The face and crown of a humanoid robot's head, through which its depth camera looks. Datum: middle of the waist flange, x forward, z up.

- Hood: covers the rest of the head with a 2.5 mm wall. Its edge, seen from the side, rises from (x 59, z 369) to (32, 520) and turns back over the head at z 553 to 560. The outside must run on flush; the head is 152 mm wide at z 493 and ends at z 604.
- Fixing: three M3 screws come forward out of the hood. The hood's seats for this part face forward at (30, ±32, 400) and (0, 0, 545). No screw may show in the face.
- Camera: 90 mm wide, centred at (52, 0, 485), looking 35° down. It is calibrated with this part in place.
- The inside of the head should not be seen from outside.
- Load: its own weight and handling. 50 a year.

The camera decides most of this. It needs a clear wall without steps or ribs in front of the lenses, so the visor is a 2.5 mm skin of the head's own form, even all over the face. Only the very top of the crown thickens, to 4 mm. What distortion is left is constant, and calibration takes it out.

I print it in smoked resin and polish it. Nylon powder parts are not transparent, and fifty a year do not carry an optical mould. The tint hides the inside.

The screws come from behind, so three 9 mm bosses grow back from the wall to the hood's seats: two low beside the chin, one high on the middle line. All stand clear of the camera. Resin holds a cut thread poorly, so each boss has a 4.1 mm seat, 6 mm deep, for a bonded brass insert, with clearance for the screw's end beyond it.

The part in CadQuery (millimetres):

```python
"""Visor."""

import math
import cadquery as cq

CLEAR = {2: 2.4, 3: 3.4, 4: 4.5, 5: 5.5, 6: 6.6}
WALL = 2.5
INSERT = 4
INSERT_LENGTH = 6
HEAD_ROWS = [
    (358.5, -56, 48, -49, 49, 2.2), (368, -57, 56, -47, 47, 2.2), (380, -59, 82, -48, 48, 2.1), (411, -66, 96, -56, 56, 2.2),
    (447, -85, 99, -67, 67, 2.2), (493, -104, 93, -76, 76, 2.2), (530, -103, 81, -74, 74, 2.2), (565, -81, 63, -60, 60, 2.1),
    (590, -52, 40, -39, 39, 2), (601, -29, 19, -21, 21, 2), (604, -13, 3, -7, 7, 2),
]


def polar(radius, degrees):
    return radius * math.cos(math.radians(degrees)), radius * math.sin(math.radians(degrees))


def filleted(plane, points):
    """A closed polygon on a plane; the third number of a point is its corner's radius."""
    line = cq.Workplane(plane).moveTo(*points[0][:2])
    for before, point, after in zip(points, points[1:], points[2:]):
        a, here, b = (cq.Vector(*p[:2]) for p in (before, point, after))
        way_in, way_out = (here - a).normalized(), (b - here).normalized()
        reach = point[2] * math.tan(way_in.getAngle(way_out) / 2) if len(point) > 2 else 0
        start, end = here - way_in * reach, here + way_out * reach
        line = line.lineTo(start.x, start.y)
        if reach:
            line = line.tangentArcPoint((end.x, end.y), relative=False)
    return line.lineTo(*points[-1][:2]).close()


def posts(diameter, height, spots):
    """Cylinders that run from their spots (y, z, x) along x."""
    return cq.Workplane("YZ").pushPoints(spots).cylinder(height, diameter / 2, centered=(True, True, False))


def eased(rows, count):
    """Rows at even steps, on curves that pass through the given ones and never overshoot them."""
    # the height counts twice, once for each side of a section
    steps = [math.hypot(*sorted(abs(v - u) for u, v in zip(a[:1] + a[:5], b[:1] + b[:5]))[-3:]) for a, b in zip(rows, rows[1:])]
    rates = [[(v - u) / h for u, v in zip(a, b)] for a, b, h in zip(rows, rows[1:], steps)]
    slopes = [rates[0], *([2 * p * q / (p + q) if p * q > 0 else 0 for p, q in zip(a, b)] for a, b in zip(rates, rates[1:])), rates[-1]]
    out = []
    for i in range(count):
        s, k = i * sum(steps) / (count - 1), 0
        while k < len(steps) - 1 and s > steps[k]:
            s, k = s - steps[k], k + 1
        t, h = s / steps[k], steps[k]
        out.append([(1 + 2 * t) * (1 - t) ** 2 * a + t * (1 - t) ** 2 * h * p + t * t * (3 - 2 * t) * b + t * t * (t - 1) * h * q
                    for a, b, p, q in zip(rows[k], rows[k + 1], slopes[k], slopes[k + 1])])
    return out


def skin(rows, under=0.0):
    """The smooth solid lofted through the rows, or the one that lies so far under its surface."""
    around, net, wires = 28, [], []
    for z, x0, x1, y0, y1, n in eased(rows, 2 * len(rows)):
        loop = []
        for k in range(around):
            c, s = polar(1, 225 + 360 * k / around)
            r = (abs(c) ** n + abs(s) ** n) ** (-1 / n)
            loop.append(cq.Vector((x0 + x1 + (x1 - x0) * c * r) / 2, (y0 + y1 + (y1 - y0) * s * r) / 2, z))
        net.append(loop)
    for i, loop in enumerate(net):
        points = []
        for k, p in enumerate(loop):
            across, along = loop[(k + 1) % around] - loop[k - 1], net[min(i + 1, len(net) - 1)][k] - net[max(i - 1, 0)][k]
            level, normal = cq.Vector(0, 0, 1).cross(across).normalized(), along.cross(across).normalized()
            lean = normal.dot(level)
            if i in (0, len(net) - 1):  # end sections stay in their planes
                points.append(p + level * (under / max(abs(lean), 0.5)))
            else:
                points.append(p + normal * (math.copysign(1, lean) * under))
        wires.append(cq.Wire.assembleEdges([cq.Edge.makeSpline(points, periodic=True, parameters=list(range(around + 1)))]))
    return cq.Workplane(obj=cq.Solid.makeLoft(wires))


VISOR_LINE = [(-130, 553), (26, 560, 22), (32, 520, 60), (45, 433, 60), (59, 369), (130, 369), (130, 620), (-130, 620)]
VISOR_SPOTS = [(-32, 400, 30), (32, 400, 30), (0, 545, 0)]  # screwed from behind, through wells in the hood

hollow = skin(HEAD_ROWS, WALL).intersect(
    cq.Workplane("XY", origin=(0, 0, 300)).rect(300, 300).extrude(HEAD_ROWS[-1][0] - 4 - 300)
)

visor = (
    skin(HEAD_ROWS)
    .cut(hollow)
    .intersect(filleted("XZ", VISOR_LINE).extrude(100, both=True))
    .union(posts(9, 100, VISOR_SPOTS).intersect(skin(HEAD_ROWS, WALL / 2)))
    # Blind holes for the brass threads that are bonded into a shell.
    .cut(posts(INSERT + 0.1, INSERT_LENGTH, VISOR_SPOTS))
    .cut(posts(CLEAR[3], INSERT_LENGTH + 3, VISOR_SPOTS))
)

result = visor
```
